At the nose of each track of a pipe crawler, this wheel turns the links back toward the floor; two a machine make 100 a year. It runs on two sealed 17 x 26 x 5 mm ball bearings, whose inner rings have 36.4 mm between their stops, centred on the track. The links have a 13.5 mm pitch, pins 2.5 mm above their inner face, hinges that fold up to 62 degrees, and central teeth 20 mm wide at the base, 3.5 mm high and 1.5 mm narrower a side at the tip, with a narrower guide tooth 5 mm high; padded links reach 8.7 mm outside the wheel, and a fixed rod comes within 31.6 mm of its axis. Track pull loads it with up to 37 N, in dust and damp.

The diameter lies between two limits: the links' fold and the rod. At 43 mm each hinge folds 31 degrees, well inside 62. The pads sweep a radius of 30.2 mm and pass the rod with 1.4 mm to spare.

Acetal is light, doesn't corrode and slides easily on the links' teeth. At 100 a year it is turned from bar.

The wheel is 36 mm wide, which leaves 0.4 mm of end float between the stops. The bearing seats are 25.92 mm, a press of 0.08 mm, since acetal gives more than metal. Between them a 23.5 mm bore forms a shoulder behind each outer ring. A side push therefore drives a bearing into the wheel, not out.

The groove is 20 mm wide and 5.5 mm deep, with chamfered edges. On the tapered drive teeth this leaves about 0.2 mm a side, which keeps the links in line at the nose.

The model, in FreeCAD:

```python
"""Idler."""

import FreeCAD as App
import Part
from FreeCAD import Vector

SIDES = (-1, 1)
EDGE, LEAD_IN = 0.3, 0.5  # broken edge, lead-in chamfer
TOOTH_W = 20
GUIDE_H = 5
IDLER_D = 43
IDLER_W = 36
GROOVE_DEEP = GUIDE_H + 0.5
IDLER_GROOVE = TOOTH_W
BEARING_W = 5
IDLER_BEARING_D = 26
IDLER_BORE = 23.5
IDLER_SEAT_D = IDLER_BEARING_D - 0.08


def stepped(*corners):
    """A closed turned outline in the XZ plane from corners (diameter, z[, chamfer])."""
    points = [Vector(c[0] / 2, 0, c[1]) for c in corners]
    out = []
    for k, corner in enumerate(corners):
        if len(corner) > 2:
            for s in SIDES:
                along = points[(k + s) % len(points)] - points[k]
                out.append(points[k] + along * (corner[2] / along.Length))
        else:
            out.append(points[k])
    return out


def section(outside, inside):
    """Half section between an outer and an inner outline, both rising in z."""
    points = stepped(*outside, *reversed(inside))
    return Part.Face(Part.makePolygon(points + points[:1]))


def wheel_outside(d, width, groove):
    """A drum with the groove for the links' teeth."""
    core, g = d - 2 * GROOVE_DEEP, groove / 2
    return [(d, -width / 2, LEAD_IN), (d, -g, LEAD_IN), (core, -g), (core, g), (d, g, LEAD_IN), (d, width / 2, LEAD_IN)]


IDLER_SEAT = IDLER_W / 2 - BEARING_W
IDLER_OUTSIDE = wheel_outside(IDLER_D, IDLER_W, IDLER_GROOVE)
IDLER_INSIDE = [(IDLER_SEAT_D, -IDLER_W / 2, EDGE), (IDLER_SEAT_D, -IDLER_SEAT), (IDLER_BORE, -IDLER_SEAT),
                (IDLER_BORE, IDLER_SEAT), (IDLER_SEAT_D, IDLER_SEAT), (IDLER_SEAT_D, IDLER_W / 2, EDGE)]

idler = section(IDLER_OUTSIDE, IDLER_INSIDE).revolve(Vector(0, 0, 0), Vector(0, 0, 1), 360)

result = idler
Part.show(result)
```
